A steel link bends the outer joint of each finger of a prosthetic hand, and pulls with up to 380 N on this pin. The pin sits in the finger's aluminium core, 7.5 mm wide with a 2 mm hole through it; the spring's pocket, 5.9 mm wide, crosses the hole and leaves a side of only 0.8 mm at each end. The link is 1 mm thick, lies 0.1 mm from the core's side face, and has a slot 2.5 mm wide in which the pin turns and, after a knock, slides. A nylon cheek follows 1.35 mm from the core's face; a 2.8 mm hole through both cheeks is the only way in and out. Dealers must be able to remove the pin to change a fingertip. 800 a year, in sweat and dust.

The pin is a journal on the end of a pressed shank. Stainless 420, turned, hardened and ground, resists both the slot's rubbing and sweat.

The journal is 2.3 mm across, which runs freely in the slot and passes the 2.8 mm hole. It stands out 1.15 mm: past the link, but 0.2 mm short of the cheek, which keeps the link from slipping off, so the pin needs no head.

The shank is as long as the core is wide. At 2.02 mm it would be too tight: 0.02 mm is 1% of its diameter, which would make the core's 1.1 mm wall of 7075-T6 yield round the hole. It would then grip with some 300 MPa, and since it touches only the core's two sides, over 1.4 mm in all, a dealer would need 300 × 9 mm² × 0.15, or about 400 N, to drive it out. So the shank is ground to 2.008 to 2.012 mm, and the core's designer is asked to ream the hole to 2.000 to 2.006 mm: that still grips, with some 40 N at the loosest and 270 N at the tightest, and the press alone leaves the wall below yield. The step between the two diameters stops the pin at the right depth. The link pulls 0.6 mm from the core's face, and so 1 mm from the middle of its 0.8 mm side; the shank bends with 380 × 1 = 380 N mm, or some 480 MPa, which hardened steel bears easily. Since the shank reaches the far face, a punch through the opposite hole drives it out.

CAD program (build123d, mm):

```python
"""Link pin."""

from build123d import *

PIN_PRESS = 0.01  # on the diameter: the shank is ground to 2.008 to 2.012, for a hole reamed to 2.000 to 2.006
WHEEL_W = 4
BUSH_L = 1.7
END_PLAY = 0.1
WALL_IN = WHEEL_W / 2 + END_PLAY
WALL_OUT = WALL_IN + BUSH_L
TONGUE_W = 7.5
LINK_PIN_D = 2.3
SHANK_D = 2
LINK_T = 1


def outline(plane, points, radius=0):
    """A polygon on a plane, its corners rounded."""
    with BuildSketch(plane) as sketch:
        Polygon(*points, align=None)
        if radius:
            fillet(sketch.vertices(), radius)
    face = sketch.face() if plane == Plane.XY else sketch.sketch.face()
    return face if face.normal_at().dot(plane.z_dir) > 0 else -face


def turned(points):
    """The half section (radius, z) of a round piece."""
    return outline(Plane.XZ, points)


def shoulder_pin(journal, out, length, stock=0):
    """A hardened journal for the link, and a shank that is pressed in as far as the shoulder. stock: what is left on both for grinding."""
    big, small = journal / 2 + stock, (SHANK_D + PIN_PRESS) / 2 + stock
    return [(0, -out), (big, -out), (big, 0), (small, 0), (small, length - 0.2 - stock), (small - 0.2 - stock, length), (0, length)]


LINK_OUT = WALL_OUT + LINK_T + 0.1
LINK_PIN_SIZES = LINK_PIN_D, LINK_OUT - TONGUE_W / 2, TONGUE_W
section_points = shoulder_pin(*LINK_PIN_SIZES)

with BuildPart() as piece:
    revolve(turned(section_points), Axis.Z)

result = piece.part
```
